A constant-force spring raises a robot's mast. Its spool turns behind the top of an upright tube, between two of these parts, one on each side of the tube.

From the spool's axis, with x away from the tube and z up:
- the tube's flat side reaches from x −48.4 to −23, and up to z 30;
- an M5 screw crosses the tube at (−37.9, 11.8), and a second one is the spool's axle at (0, 0); both clamp metal sleeves between the two parts;
- the first screw's sleeve sits between the tube's walls and ends the mast's travel: a guide bearing of the mast's first stage, which runs up inside the tube, meets it there;
- an M3 thread in the tube's side lies at (−31.9, −49);
- the spring pulls down with 73 N, shared by two parts.

Eight a year, indoors, with knocks.

The spool hangs 23 mm behind the tube, so each cheek is a short bracket with 36.5 N on its end. Flat 5052 sheet, 2 mm thick and cut by laser, is enough. The clamped sleeves keep the two cheeks parallel, so neither needs a bend.

The pull would turn the cheek about the cross screw with 36.5 × 37.9 = 1,380 N mm. The M3 screw, 61 mm lower, stops that with 23 N.

The plate is 76 mm high along the tube. Its lower edge slopes out to 11 mm beyond the axle, which follows the load and drops the corner that carries nothing. The M5 holes are 5.5 mm and the M3 hole 3.4 mm. Corners are rounded to 3 mm. Being flat, one piece serves all four places.

CAD program (build123d, mm):

```python
"""Spool cheek. x runs out from the robot's middle and y up from the floor, so the spool's axis lies at (115.6, 830)."""

from build123d import *

TUBE, TALL, WALL = 25.4, 50.8, 3.2          # 1 x 1, 2 x 1 and 2 x 2 inch tube, 1/8 inch wall
THIN = 2
SHEET = 3
M3 = 3
M4 = 4
M5 = 5
M6 = 6
M8 = 8
NO_10 = 4.83
FREE = {M3: 3.4, M4: 4.5, M5: 5.5, M6: 6.6, M8: 8.4, NO_10: 5.1}
SPACER_D = 9.5
STAGE_TRAVEL = 550
CHANNEL_DEPTH = 30
CARRIAGE_T = 8
SLIDE_PLAY = 0.4
CHANNEL_Y = TALL / 2 + CARRIAGE_T + SLIDE_PLAY          # the tips of the first stage's flanges
CHANNEL_OUT = CHANNEL_Y + CHANNEL_DEPTH
UPRIGHT_Y = CHANNEL_OUT + SHEET + SLIDE_PLAY            # the uprights' slotted faces
UPRIGHT_OUT = UPRIGHT_Y + TUBE
GUIDE_D = 22
TRACK_PLAY = 0.35
TRACK_X = TALL / 2 - WALL - TRACK_PLAY - GUIDE_D / 2
STAGE_GUIDES = [(TRACK_X, 126), (-TRACK_X, 132), (TRACK_X, 270), (-TRACK_X, 276)]
BEHIND_TRACK = UPRIGHT_Y + 16.5                         # holes in an upright's sides lie here, where no bearing runs
SPOOL_Z = 830
SPOOL_FLANGE = 44
SPOOL_Y = UPRIGHT_OUT + SPOOL_FLANGE / 2 + 1
SPOOL_CHEEK_Z = (773, 849)
CHEEK_SCREW = (BEHIND_TRACK, 781)
STAGE_STOP = (UPRIGHT_Y + 10.5, STAGE_GUIDES[3][1] + STAGE_TRAVEL + GUIDE_D / 2 + SPACER_D / 2)      # a guide bearing meets the spacer on this screw
HEAD_SCREWS = [STAGE_STOP, (SPOOL_Y, SPOOL_Z)]


def holes(points, d):
    """Round holes in the open sketch."""
    with Locations(*points):
        Circle(d / 2, mode=Mode.SUBTRACT)


def rounded(points, radius):
    """A polygon with all its corners rounded."""
    with BuildSketch() as outline:
        with BuildLine():
            Polyline(*points, close=True)
        make_face()
        fillet(outline.vertices(), radius)
    return outline.sketch


with BuildPart() as part:
    with BuildSketch():
        z0, z1 = SPOOL_CHEEK_Z
        add(rounded([(UPRIGHT_Y + 0.5, z0), (UPRIGHT_OUT, z0), (SPOOL_Y + 11, SPOOL_Z - 8), (SPOOL_Y + 11, z1), (UPRIGHT_Y + 0.5, z1)], 3))
        holes([CHEEK_SCREW], FREE[M3])
        holes(HEAD_SCREWS, FREE[M5])
    extrude(amount=THIN)

result = part.part
```
